At each side of a robot's head a front and a rear ABS shell meet on an upright line. The ear piece must hold them together there and hide the ends of the joint. Two per robot make 300 a year.

Datum: the ear's centre on the head's side. From the joint line the side falls away 3 degrees to front and rear. The flat there is egg-shaped: it reaches about 36 mm up and down the joint line, and up to 45 mm elsewhere. Inside lies a block with four 2.3 mm pilot holes on a 40 mm circle at 45 degrees, two behind each shell.

A loose cap closes the ear: 72 mm across with a 2 mm thick edge. Two magnets in it, opposite each other on the same 40 mm circle as the pilot holes, reach 1 mm below its underside and must meet steel there. The screw heads are 5.5 mm across and 2.4 mm high.

Keep the ear slim; it gets knocked in doorways.

The pod is a clamp first and an ornament second. Four thread-forming screws pass through its floor into the block, two through each shell, so one part holds front and rear together. They press the shells inward and don't close the joint: the shells are pushed together by hand while the screws are tightened.

It is 80 mm across, enough to cover the flat's ends on the joint line, and 8 mm high with a 2 mm rounded edge. The foot is cut to the two 3 degree slopes, so it bears on both shells instead of rocking on the joint line.

A 64 mm pocket leaves its floor 2.5 mm above the datum. Screw heads on that floor end at 4.9 mm. The cap's seat, 72.3 mm wide and 2 mm deep, puts its underside at 6 mm and the magnets at 5 mm. They hold on the steel heads across 0.1 mm, and the cap hides the screws without any of its own.

An unbroken rim would give no hold to lift the cap out again: the cap's edge lies flush with it, with 0.15 mm round it. So the rim has a notch at the rear, out of sight from the front, 8 mm wide, cut from outside to 34 mm from the centre and down to 4.5 mm above the datum. It reaches 2 mm under the cap's edge and is 1.5 mm high there, so that a small screwdriver gets under the cap. The pod would also fit half a turn round, so it is screwed on with the notch to the rear.

Sintered PA12 takes the sloped foot and stepped pocket without a tool. It is painted white.

CAD program (build123d, mm):

```python
"""Ear pod."""

import math
from build123d import *

def sin(degrees):
    return math.sin(math.radians(degrees))


def cos(degrees):
    return math.cos(math.radians(degrees))


def circle(diameter, count, start=0):
    """The places on a bolt circle."""
    return [(diameter / 2 * cos(start + 360 * k / count), diameter / 2 * sin(start + 360 * k / count)) for k in range(count)]


SIDES = (1, -1)
UNDER = (Align.CENTER, Align.CENTER, Align.MAX)
CLEAR = {3: 3.4, 4: 4.5, 5: 5.5, 6: 6.6, 8: 9}  # ISO 273 clearance holes
PRINT_WALL = 2.5
DRAFT = 3
HEAD_Z = 1425
EAR_X, EAR_Y, EAR_Z, EAR_D, EAR_H = 123, -10, 1441, 80, 8
EAR_SCREWS = circle(40, 4, 45)


def flats(half, top, seam, depth):
    """Both sides and the top, drafted both ways from a seam."""
    def frame(y):
        less = depth + abs(y) * sin(DRAFT)
        return Wire.make_polygon([(side * (half - less), seam + y, z) for side, z in ((1, 0), (1, top - less), (-1, top - less), (-1, 0))])
    return Solid.make_loft([frame(y) for y in (-200, 0, 200)], ruled=True)


def ear_faces(depth=0):
    return flats(EAR_X - 0.1, 2 * HEAD_Z, EAR_Y, depth)


EAR_SEATS = [Location(Plane((side * EAR_X, EAR_Y, EAR_Z), (0, 1, 0), (side, 0, 0))) for side in SIDES]


def holes(points, diameter, depth=None, frame=Location()):
    """Holes down the frame's Z: blind to a depth, or 30 each way."""
    with Locations(*[frame * Pos(*point) for point in points]):
        Cylinder(diameter / 2, depth or 60, align=UNDER if depth else Align.CENTER, mode=Mode.SUBTRACT)


with BuildPart() as pod:
    Cylinder(EAR_D / 2, 2 * EAR_H)
    fillet(pod.edges().group_by(Axis.Z)[-1], 2)
    add(EAR_SEATS[0].inverse() * ear_faces(-0.2), mode=Mode.SUBTRACT)
    holes([(0, 0)], EAR_D - 7.7, 2, Pos(0, 0, EAR_H))  # seat of the cap
    holes([(0, 0)], EAR_D - 16, EAR_H - PRINT_WALL, Pos(0, 0, EAR_H))
    holes(EAR_SCREWS, CLEAR[3])
    with Locations((EAR_D / 2 - 6, 0, EAR_H - 3.5)):  # notch to lift the cap by; X points to the rear at both ears
        Box(10, 8, 10, align=(Align.MIN, Align.CENTER, Align.MIN), mode=Mode.SUBTRACT)

result = pod.part
```
